At both ends of a linear slide's bed, something must hold up the long top cover and carry the plate that closes the end. With two slides a robot, that makes 1,600 a year of one part for either end.

Heights count from the rails' seat, widths from the bed's centreline. The bed offers two ribs at height 0, from 20 to 40 on each side, with M4 threads at ±34. One rib has a ridge 1.5 high from 20 to 26; at the other end of the bed the ridge is on the part's other side. Side walls stand at ±52, up to height 9.

The cover's underside lies at 32, with M3 screws at ±20. The end plate lies flush against the bed's end, with M4 screws at ±47, height 17. A belt tensioner begins 14 in from that end and may move 2 toward it. The load is the cover and a hand leaning on it.

One solid bar across the bed answers all three neighbours, so I mill it from 6061: 103 wide, 32 high and 12 thick. That leaves 0.5 to each side wall, and just the 2 that the tensioner may move.

The ridge would tilt the block. A relief 2 deep and 54 wide clears it, and because it is symmetrical the same part turns round for the other end. The block then stands on the ribs from 27 to 40, right around its screws.

Those M4 x 30 screws sit in counterbores 10 deep, so their heads stay below the cover and 8 mm of thread reaches into the ribs. The end plate's M4 threads go right through the 12 mm. The cover's M3 threads are 7 deep in the top face.

The part in CadQuery (millimetres):

```python
"""Y end block."""

import math
import cadquery as cq

CLEARANCE = {3: 3.4, 4: 4.5, 5: 5.5, 6: 6.6, 8: 9}
PITCH = {3: 0.5, 4: 0.7, 5: 0.8, 6: 1, 8: 1.25}
COUNTERBORE = {3: 6.5, 4: 8.2, 6: 11}

BED_WALL = (52, 55)
Y_COVER_Z = (19, 35)
Y_COVER_T = 3
END_BLOCK_T, END_BLOCK_RELIEF = 12, (27, 2)

width = 2 * (BED_WALL[0] - 0.5)
height = Y_COVER_Z[1] - Y_COVER_T

# Blind tapped holes go three pitches past the screw's tip.
cover_tap_depth = math.ceil(8 - Y_COVER_T + 3 * PITCH[3])

relief = cq.Workplane("XY").box(
    END_BLOCK_T, 2 * END_BLOCK_RELIEF[0], END_BLOCK_RELIEF[1], centered=(True, True, False)
)

result = (
    cq.Workplane("XY")
    .box(END_BLOCK_T, width, height, centered=(True, True, False))
    .cut(relief)
    # Counterbored clearance holes for the block's cap screws
    .faces(">Z")
    .workplane(origin=(0, 0, height))
    .pushPoints([(0, -34), (0, 34)])
    .cboreHole(CLEARANCE[4], COUNTERBORE[4], 10)
    # Blind tapped holes for the Y cover
    .faces(">Z")
    .workplane(origin=(0, 0, height))
    .pushPoints([(0, -20), (0, 20)])
    .hole(3, cover_tap_depth)
    # Tapped holes for the end plate, through the block
    .faces("<X")
    .workplane(origin=(-END_BLOCK_T / 2, 0, 17))
    .pushPoints([(-47, 0), (47, 0)])
    .hole(4)
)
```
